A small air-driven slide needs its moving table, which carries 2 kg forward through 20 mm. Take the front end, top face and centre plane as datum. A 27.44 mm wide ball carriage bears 11 mm down, on M2.5 screws 11.5 mm off centre at 16, 35 and 57 mm. The front plate joins with M4 screws (13 mm off centre, 7 mm down) and 3 mm dowels (7 mm, 3.2 mm). Stops act 25 mm off centre, 8.5 mm down, with 1,137 N: left, an M10 x 1 stud locked against a face at 53.5 mm; right, a 10 x 13.7 mm cup with its rim at 38.8 mm. Retracted, a fixed abutment fills 17.5 to 31 mm left, from 2 to 18.8 mm back and 2.5 mm down; a fixed lug stands beyond 17.5 mm right, from 41.5 to 53.5 mm. The deck is 17 mm down, 19.7 within 16.5 mm of centre. Payloads use M4 on a 20 mm square from 22 mm, with 5 mm sleeves; mounting screws pass at 11, 31 and 51 mm. Yearly need: 2,000.

Channel, skirts and top face run the whole length, so the table is sawn from a 6063-T6 extrusion, milled and anodised. The channel is 27.5 mm wide, which leaves the carriage 0.06 mm and lets the walls take twist from the stops.

Behind 38 mm on the right the side is cut away, which keeps 3.5 mm to the lug. On the left the side runs on to 53.5 mm. A pocket from below gives the abutment 0.5 mm at the sides and above, under a 2 mm roof. It ends at 40.8 mm: the abutment comes to 38.8 mm at full stroke, and 12.7 mm of metal remains for the stud's thread.

The cup stands on a flat floor, so the blow doesn't rely on its press fit. A 3 mm hole from the front reaches it. Three 10 mm holes let the mounting screws through.

The part in build123d (millimetres):

```python
"""Table."""

from math import radians, tan
from typing import NamedTuple
from build123d import *

class Drilling(NamedTuple):
    """A drilled, tapped or reamed hole. Depths count from its mouth, to the end of the full diameter."""
    d: float
    depth: float
    mouth: float = 0  # diameter of the 90 degree countersink
    thread: float = 0
    pitch: float = 0
    thread_depth: float = 0
    point: float = 140  # the drill's angle; 180 leaves a flat floor

    @property
    def cone(self):
        return self.d / 2 / tan(radians(self.point / 2)) if self.point < 180 else 0


def tapped(thread, pitch, thread_depth, depth, chamfer=0.2):
    return Drilling(round(thread - pitch, 2), depth, thread + 2 * chamfer, thread, pitch, thread_depth)


WIDTH = 66
STROKE = 20
GRID = 20  # pitch of the mounting holes
EDGE = 0.3  # broken edges and lead-ins
SIDES = (-1, 1)
YOKE_T = 10
YOKE_SCREW_X = 13
YOKE_SCREW_Y = 7
DOWEL_X, DOWEL_Y, DOWEL_D, DOWEL_L = 7, 3.2, 3, 8  # ISO 2338
DOWEL_HOLE = Drilling(DOWEL_D, DOWEL_L / 2 + 1, DOWEL_D + 2 * EDGE)
HOUSING_Z = 12
RIB_X = 17.5
LUG_FRONT = 39.5
LUG_REAR = 51.5
ABUTMENT_X, ABUTMENT_TOP = 31, 2.5
MOUNT_ZS = [9 + k * GRID for k in range(3)]
TABLE_Z, TABLE_L, TABLE_T, TABLE_CORNER = YOKE_T, 69, 16.3, 1
BAND_W, BAND_DEPTH = 13, 0.3
CHANNEL_W, CHANNEL_Y = 27.5, 11
RELIEF_W, RELIEF_Y = 12, 6.2
TONGUE_W, TONGUE_TOP_W, TONGUE_SLANT, SKIRT_Y = 31, 26.5, 15, 18.8
TONGUE_KNEE_Y = (TONGUE_W - TONGUE_TOP_W) / 2 / tan(radians(TONGUE_SLANT))
LEFT_SHOULDER, RIGHT_SHOULDER = HOUSING_Z + LUG_REAR - TABLE_Z, 38
ACCESS_ZS, ACCESS_HOLE = [HOUSING_Z + z - TABLE_Z for z in MOUNT_ZS], Drilling(10, RELIEF_Y - BAND_DEPTH, 10.5)
PAYLOAD_ZS, PAYLOAD_THREAD = (22, 22 + GRID), tapped(4, 0.7, CHANNEL_Y, CHANNEL_Y)
PAYLOAD_RECESS = Drilling(5, 1.3, 5.4, point=180)  # 5 H7 for centring sleeves ZBH-5
GUIDE_SCREW_X = 11.5
GUIDE_SCREW_ZS = (16, 35, 57)
GUIDE_SCREW_HOLE, GUIDE_SCREW_SEAT = Drilling(2.9, CHANNEL_Y), Drilling(4.8, 3.2, 5.1, point=180)  # ISO 4762 M2.5
OPEN_SEAT_W = 4.4  # the rear seats break out of the tongue; their thin tips are milled off
YOKE_SCREW_THREAD = tapped(4, 0.7, 8, 10)
POCKET_PLAY, POCKET_R = 0.5, 2.2  # room for the abutment; the yoke closes its front
STOP_X, STOP_Y = 25, 8.5
STOP_THREAD = tapped(10, 1, LUG_REAR - LUG_FRONT + 1, LUG_REAR - LUG_FRONT + 1)
BUFFER_HEIGHT = 2.6
BUFFER_L = 14
CUP_D = 10
CUP_T = 0.8
CUP_FLOOR = 1.5
BUFFER_TRAVEL = BUFFER_HEIGHT - CUP_T
CUP_L = CUP_FLOOR + BUFFER_L - BUFFER_TRAVEL
TABLE_CUP_SEAT = Drilling(CUP_D, CUP_L - CUP_T, CUP_D + 0.4, point=180)
PUSH_HOLE_D = 3
STUD_Z = TABLE_Z + RIGHT_SHOULDER + BUFFER_HEIGHT
ABUTMENT_REAR = STUD_Z - STROKE - BUFFER_TRAVEL - HOUSING_Z
OVERRUN = 2  # with a stud backed out, the pocket's rear wall meets the abutment so far past the stroke, as the yoke does the housing
POCKET_REAR = HOUSING_Z + ABUTMENT_REAR + STROKE + OVERRUN - TABLE_Z
FRONT = (0, 0, -1)
REAR = (0, 0, 1)
TOP = (0, -1, 0)


def polygon(points, plane=Plane.XY):
    with BuildSketch(plane) as sketch:
        with BuildLine():
            Polyline(*points, close=True)
        make_face()
    return sketch.sketch


def both_sides(half):
    """The right half of an outline, followed by its mirror image."""
    return [*half, *((-x, y) for x, y in reversed(half))]


def turned(profile, mode=Mode.ADD):
    """Revolves (diameter, z) corners about Z."""
    return revolve(polygon([(d / 2, z) for d, z in profile], Plane.XZ), Axis.Z, mode=mode)


def drill(hole, points, normal, through=False):
    """Cuts a Drilling at each point of the face with that normal."""
    wide = hole.thread or hole.d
    profile = [(0, 0), (hole.mouth, 0), (wide, (wide - hole.mouth) / 2)] if hole.mouth else [(0, 0), (wide, 0)]
    if 0 < hole.thread_depth < hole.depth:
        profile += [(wide, -hole.thread_depth), (hole.d, -hole.thread_depth), (hole.d, -hole.depth)]
    else:
        profile += [(wide, -hole.depth)]
    cutter = turned([*profile, (0, -hole.depth - (0 if through else hole.cone))], Mode.PRIVATE)
    with Locations(*(Plane(point, z_dir=normal).location for point in points)):
        add(cutter, mode=Mode.SUBTRACT)


def table_outline(stock=0):
    """The extruded section, with stock on the face and in the carriage's channel."""
    side, channel = WIDTH / 2, CHANNEL_W / 2 - stock
    return both_sides([(BAND_W / 2, BAND_DEPTH), (BAND_W / 2, -stock), (side - TABLE_CORNER - stock, -stock),
                       (side, TABLE_CORNER), (side, TABLE_T),
                       (TONGUE_W / 2, TABLE_T), (TONGUE_W / 2, SKIRT_Y), (channel, SKIRT_Y), (channel, CHANNEL_Y + stock),
                       (RELIEF_W / 2, CHANNEL_Y + stock), (RELIEF_W / 2, RELIEF_Y)])


with BuildPart() as table:
    extrude(polygon(table_outline()), amount=TABLE_L, dir=REAR)
    # Shoulders beside the tongue
    for side, shoulder in ((-1, LEFT_SHOULDER), (1, RIGHT_SHOULDER)):
        notch = [(TONGUE_TOP_W / 2, 0), (TONGUE_W / 2, TONGUE_KNEE_Y), (TONGUE_W / 2, SKIRT_Y), (WIDTH / 2, SKIRT_Y), (WIDTH / 2, 0)]
        extrude(polygon([(side * x, y) for x, y in notch], Plane.XY.offset(shoulder)), amount=TABLE_L - shoulder,
                dir=REAR, mode=Mode.SUBTRACT)
    # Pocket over the housing's abutment
    with BuildSketch(Plane.XZ.offset(POCKET_PLAY - ABUTMENT_TOP)):
        with Locations((-(ABUTMENT_X + RIB_X) / 2, 0)):
            RectangleRounded(ABUTMENT_X - RIB_X + 2 * POCKET_PLAY, 2 * POCKET_REAR, POCKET_R)
    extrude(amount=-TABLE_T, mode=Mode.SUBTRACT)
    # Payload face
    drill(ACCESS_HOLE, [(0, BAND_DEPTH, z) for z in ACCESS_ZS], TOP, through=True)
    drill(PAYLOAD_RECESS, [(0, BAND_DEPTH, z) for z in PAYLOAD_ZS], TOP)
    drill(PAYLOAD_THREAD, [(side * GRID / 2, 0, z) for side in SIDES for z in PAYLOAD_ZS], TOP, through=True)
    screws = [(side * GUIDE_SCREW_X, 0, z) for side in SIDES for z in GUIDE_SCREW_ZS]
    drill(GUIDE_SCREW_HOLE, screws, TOP, through=True)
    drill(GUIDE_SCREW_SEAT, screws, TOP)
    with BuildSketch(Plane.XZ):
        with Locations(*((side * (GUIDE_SCREW_X + OPEN_SEAT_W / 2), GUIDE_SCREW_ZS[-1]) for side in SIDES)):
            Rectangle(OPEN_SEAT_W, OPEN_SEAT_W)
    extrude(amount=-GUIDE_SCREW_SEAT.depth, mode=Mode.SUBTRACT)
    # Yoke and stops
    drill(YOKE_SCREW_THREAD, [(side * YOKE_SCREW_X, YOKE_SCREW_Y, 0) for side in SIDES], FRONT)
    drill(DOWEL_HOLE, [(side * DOWEL_X, DOWEL_Y, 0) for side in SIDES], FRONT)
    drill(STOP_THREAD, [(-STOP_X, STOP_Y, LEFT_SHOULDER)], REAR, through=True)
    drill(TABLE_CUP_SEAT, [(STOP_X, STOP_Y, RIGHT_SHOULDER)], REAR)
    drill(Drilling(PUSH_HOLE_D, RIGHT_SHOULDER), [(STOP_X, STOP_Y, 0)], FRONT, through=True)

result = table.part
```
